- Front shell of a toy's pill-shaped remote, held in one hand; 200,000 a year.
- Datum: middle of the seam with the back shell; x along, y up the face, z toward the thumb, mm.
- Back shell: round-ended outline 69 × 36. Its lip, 0.8 high and 0.83 thick, stands 1.15 inside that outline.
- Soft key mat: web top at z 3.3, keys up to z 7. Its rim, 1.3 wide, stands on the circuit board, follows a 52.4 × 23 rectangle of corner radius 9, centred x 1.9, and must be clamped. The mat has 4.2 holes round the two screws, the left one cutting through the rim, and 1.9 holes at (4.5, ±7.5).
- Keys: rockers 18.4 × 7.5, upright at (−14.4, 0) and lying at (16, −1.7); round 7.5 at (−1.3, 0); oval 6.2 × 3.8 at (16, 6.7).
- Circuit board: z −0.4 to 0.6, with 1.9 holes. Those at (4.5, ±7.5) locate it.
- Screws 1.7 from behind at (23.5, 4.6) and (−23.5, −4.6), tips at z 4.4.

The shell is what the thumb sees, so all fastening stays inside. ABS, moulded in two plates and parted at the seam, gives a clean domed face.

It rises 6 mm from the seam with 2 mm walls, so the keys stand 1 mm proud at the crown. Their openings leave 0.2 mm all round, enough for the soft keys to sink without scraping.

Inside, a land follows the mat's rim to hold it against the board. The bosses stop the board at z 0.6, so a land that ended at z 3.3 would only touch: the rim, 2.7 mm high, would have a gap of 2.7 mm and no squeeze. The land therefore comes down 0.1 mm further, to z 3.2, and squeezes the rim to 2.6 mm. The keys go down with it by 0.1 mm at most, which leaves them 0.9 mm proud. Two bosses, 3.8 mm across at their ends, stand on the board and take the screws in blind pilots that end 0.55 mm beyond the tips.

Two pegs, 0.1 mm larger than the board's holes, hold mat and board in the upturned shell until the back goes on. The seam's rebate leaves 0.1 mm beside the other shell's lip and 0.2 mm above it, so the outer edges close first.

The model, in build123d:

```python
"""Remote front."""

import math
from functools import cache
from build123d import *

BOTTOM = (Align.CENTER, Align.CENTER, Align.MIN)
DRAFT = 0.7
REMOTE_SCREW_L = 6
PILOT_D = 1.35
CLEAR_D = 1.9
BOSS_D = 3.8
PRESS = 0.1
BOARD_T = 1
REMOTE_L, REMOTE_W, REMOTE_FRONT, REMOTE_CROWN = 69, 36, 6, 5
REMOTE_BACK, REMOTE_BEVEL, REMOTE_FLAT, REMOTE_WALL = 8, 6.6, 14, 2
REMOTE_LEAN = 17
ROCKER_L, KEY_D, KEY_TOP, KEY_PLAY = 18.4, 7.5, 7, 0.2
DRIVE_KEY, MODE_KEY, STEER_KEY, SPEED_KEY, SPEED_SIZE = (-14.4, 0), (-1.3, 0), (16, -1.7), (16, 6.7), (6.2, 3.8)
REMOTE_BOARD_Z = -0.4
REMOTE_BOARD_TOP = REMOTE_BOARD_Z + BOARD_T
MAT_X = 1.9
MAT = (52.4, 23)
MAT_TOP = 3.3
MAT_RIM = 1.3
MAT_SQUEEZE = 0.1  # what the land takes off the rim's height
REMOTE_SCREWS, REMOTE_PEGS, REMOTE_SEAT_Z = [(23.5, 4.6), (-23.5, -4.6)], [(4.5, 7.5), (4.5, -7.5)], REMOTE_BOARD_Z - 1.2


def post(at, d, z0, z1, draft=DRAFT):
    """A round boss or hole, d across at z0, that widens toward z1."""
    tip = Plane((*at, z0), z_dir=(0, 0, z1 - z0))
    if not draft:
        return Solid.make_cylinder(d / 2, abs(z1 - z0), tip)
    return Solid.make_cone(d / 2, d / 2 + abs(z1 - z0) * math.tan(math.radians(draft)), abs(z1 - z0), tip)


def capsule(section, length, place):
    """A half section in the XZ plane, run round both ends of a straight length along Y."""
    with BuildPart() as p:
        end = section.moved(Pos(0, length / 2))
        revolve(end, Axis((0, length / 2, 0), (0, 0, 1)), 180)
        extrude(end, length, dir=(0, -1, 0))
        add(p.part.rotate(Axis.Z, 180))
    return p.part.moved(place)


@cache
def pebble(side, inset=0):
    """The remote in front of (1) or behind (-1) its seam, inset from the skin."""
    r = REMOTE_W / 2 - inset
    with BuildSketch(Plane.XZ) as section:
        with BuildLine():
            if side > 0:
                h, flat = REMOTE_FRONT - inset, REMOTE_CROWN
                Bezier((r, 0), (r - 0.2, h), (flat, h), weights=[1, 1.2, 1])
            else:
                h, flat, lean = inset - REMOTE_BACK, REMOTE_FLAT - inset, math.tan(math.radians(REMOTE_LEAN))
                knee = (r - (REMOTE_BEVEL - inset) * lean, inset - REMOTE_BEVEL)
                Line((r, 0), knee)
                Bezier(knee, (r + h * lean, h), (flat, h))
            Polyline((flat, h), (0, h), (0, 0), (r, 0))
        make_face()
    return capsule(section.sketch.face(), REMOTE_L - REMOTE_W, Rot(0, 0, 90))


def remote_band(outer, inner, high):
    with BuildPart() as p:
        with BuildSketch():
            SlotOverall(REMOTE_L - 2 * outer, REMOTE_W - 2 * outer)
            SlotOverall(REMOTE_L - 2 * inner, REMOTE_W - 2 * inner, mode=Mode.SUBTRACT)
        extrude(amount=high)
    return p.part


def remote_rebate():
    return remote_band(REMOTE_WALL / 2 + 0.05, 2 * REMOTE_WALL, 1)


def key_outlines(grow):
    with BuildSketch() as s:
        with Locations(Pos(DRIVE_KEY) * Rot(0, 0, 90), Pos(STEER_KEY)):
            SlotOverall(ROCKER_L + 2 * grow, KEY_D + 2 * grow)
        with Locations(MODE_KEY):
            Circle(KEY_D / 2 + grow)
        with Locations(SPEED_KEY):
            SlotOverall(SPEED_SIZE[0] + 2 * grow, SPEED_SIZE[1] + 2 * grow)
    return s.sketch


def mat_rim():
    with BuildSketch() as s:
        with Locations((MAT_X, 0)):
            RectangleRounded(*MAT, 9)
            RectangleRounded(MAT[0] - 2 * MAT_RIM, MAT[1] - 2 * MAT_RIM, 9 - MAT_RIM, mode=Mode.SUBTRACT)
    return s.sketch


with BuildPart() as p:
    add(pebble(1))
    add(pebble(1, REMOTE_WALL), mode=Mode.SUBTRACT)
    # Rebate, bosses, and the land that squeezes the key mat's rim
    add(remote_rebate(), mode=Mode.SUBTRACT)
    add([post(at, BOSS_D, REMOTE_BOARD_TOP, REMOTE_FRONT) & pebble(1, REMOTE_WALL / 2) for at in REMOTE_SCREWS])
    add(Solid.extrude(mat_rim().face().moved(Pos(0, 0, MAT_TOP - MAT_SQUEEZE)), (0, 0, 2)) & pebble(1, REMOTE_WALL / 2))
    # Two pegs, a light press in mat and board, keep both in place while the back goes on
    for at in REMOTE_PEGS:
        add(post(at, CLEAR_D + PRESS, REMOTE_BOARD_Z + 0.3, REMOTE_FRONT - REMOTE_WALL / 2, 0))
        with Locations((*at, REMOTE_BOARD_Z)):
            Cone(CLEAR_D / 2 - 0.3, (CLEAR_D + PRESS) / 2, 0.3, align=BOTTOM)
    add([post(at, PILOT_D, REMOTE_BOARD_TOP, REMOTE_SEAT_Z + REMOTE_SCREW_L + 0.55, 0) for at in REMOTE_SCREWS], mode=Mode.SUBTRACT)
    with BuildSketch(Plane.XY.offset(MAT_TOP)):
        add(key_outlines(KEY_PLAY))
    extrude(amount=KEY_TOP, mode=Mode.SUBTRACT)

result = p.part
```
